- Covers the mains wiring on the side of a pump motor.
- Datum: centre of the motor's upright 78 mm square pad, with M4 tapped holes on a 66 mm square. A 1 mm rubber gasket lies on it, to be pressed to 0.8.
- Capacitor behind the cover: 37 high, 50 wide, centred 15.5 mm above the datum, standing 15.8 mm out from the pad.
- Front side: snap-in rocker switch, cut-out 19.2 x 22, face 24 mm square and 2 mm thick, rocker standing up to 5.3 mm out from the panel, for a 2.2 mm panel, 20 mm deep behind it.
- Rear side: fuse holder, M12, nut 14 across flats, 32 mm deep.
- Underside: M16 cable gland.
- Screws: M4 x 40.
- 230 V, 10 to 40 °C, solvent vapour, knocks from glassware.
- 1,500 a year.

Around mains parts the plastic must put itself out, so I take glass-filled nylon 6 of V0 grade. Injection moulding forms the walls, posts and side openings in one shot, with slides for the openings.

The switch snaps into 2.2 mm, so that becomes the wall everywhere. The box is 78 mm square and 36 deep with 1° of draft. The switch sits low on the front, on a seat level with the wall. A raised frame, 1.5 mm high, guards most of the edge of its 2 mm face plate from knocks. The rocker stands up to 3.8 mm past the frame, so a flask can still strike it. The frame must grow to 7 mm: the round of a 500 ml flask, 105 mm across, dips 1.5 mm into the 24.5 mm opening and then stays 0.2 mm off the rocker, which a finger still reaches. With 2° of draft outside instead of 10°, and 1° inside, the frame's edge stays 1.6 mm thick.

The fuse holder reaches far inside, over the capacitor. I put its hole 25.3 mm out from the pad. The nut's corners then come down to 17.2 mm, just above the capacitor's 15.8.

Each corner has a post for its screw. The posts stand 0.8 mm past the rim and meet the pad, so tightening can't crush the gasket further. The gland's 16.2 mm hole faces down, where drips can't run in.

The part in build123d (millimetres):

```python
"""Terminal box. x points up and y to the rear; z counts outward from the rim, which lies 0.8 mm off the motor's pad."""

from math import radians, tan
from build123d import *

UP = (Align.CENTER, Align.CENTER, Align.MIN)
CUT = Mode.SUBTRACT
DRAFT = 1
BOX = 78
BOX_H = 36
BOX_WALL = 2.2
BOX_SCREWS = 66
GASKET_GAP = 0.8
SWITCH_CUT, GLAND_HOLE = (19.2, 22), 16.2
FUSE_HOLE = 12.3
GASKET_HOLE = 7.5


def round_corners(section, outline):
    for r, z, radius in (corner for corner in outline if len(corner) == 3):
        fillet(section.vertices().sort_by_distance((r, z))[0], radius)


def turned(*outline):
    """A solid of revolution about z from (radius, height) corners; a third number rounds the corner."""
    with BuildPart() as solid:
        with BuildSketch(Plane.XZ) as section:
            Polygon(*[corner[:2] for corner in outline], align=None)
            round_corners(section, outline)
        revolve(axis=Axis.Z)
    return solid.part


def tapered(d, start, end, draft=DRAFT):
    """A drafted round of diameter d at height start, narrowing toward end."""
    return turned((0, start), (d / 2, start), (d / 2 - abs(end - start) * tan(radians(draft)), end), (0, end))


SWITCH_SEAT = Pos(0, -BOX / 2, 0) * Rot(90 - DRAFT, 0, 0) * Pos(-17, 15)
FUSE_SEAT = Pos(0, BOX / 2, 0) * Rot(DRAFT - 90, 0, 0) * Pos(17, -24.5)
GLAND_SEAT = Pos(-BOX / 2, 0, 0) * Rot(0, DRAFT - 90, 0) * Pos(15, -14)


def box_room():
    with BuildSketch() as room:
        Rectangle(BOX - 2 * BOX_WALL, BOX - 2 * BOX_WALL)
        with GridLocations(BOX, BOX, 2, 2):
            RectangleRounded(22.6, 22.6, 5.3, mode=CUT)
    return room.sketch


with BuildPart() as box:
    with BuildSketch():
        RectangleRounded(BOX, BOX, 5)
    extrude(amount=BOX_H, taper=DRAFT)
    fillet(box.edges().group_by(Axis.Z)[-1], 2.5)
    with BuildSketch(Plane(SWITCH_SEAT).offset(-1)):  # guard round the switch
        RectangleRounded(29, 28.5, 3)
    extrude(amount=2.5, taper=10)
    with Locations(SWITCH_SEAT):
        Box(24.5, 24.5, 2, align=UP, mode=CUT)
        Box(*SWITCH_CUT, 2 * BOX_WALL + 0.2, mode=CUT)
    extrude(box_room(), BOX_H - BOX_WALL, taper=DRAFT, mode=CUT)
    with GridLocations(BOX_SCREWS, BOX_SCREWS, 2, 2):
        add(tapered(GASKET_HOLE - 0.3, 0, -GASKET_GAP))  # stops that set the gasket's squeeze
        add(tapered(5.2, -GASKET_GAP, BOX_H, 0.6), mode=CUT)
        add(tapered(9, BOX_H, BOX_H - 3.2, 3), mode=CUT)
    with Locations(GLAND_SEAT):
        Hole(GLAND_HOLE / 2, BOX_WALL + 0.1)
    with Locations(FUSE_SEAT):
        Hole(FUSE_HOLE / 2, BOX_WALL + 0.1)

result = box.part
```
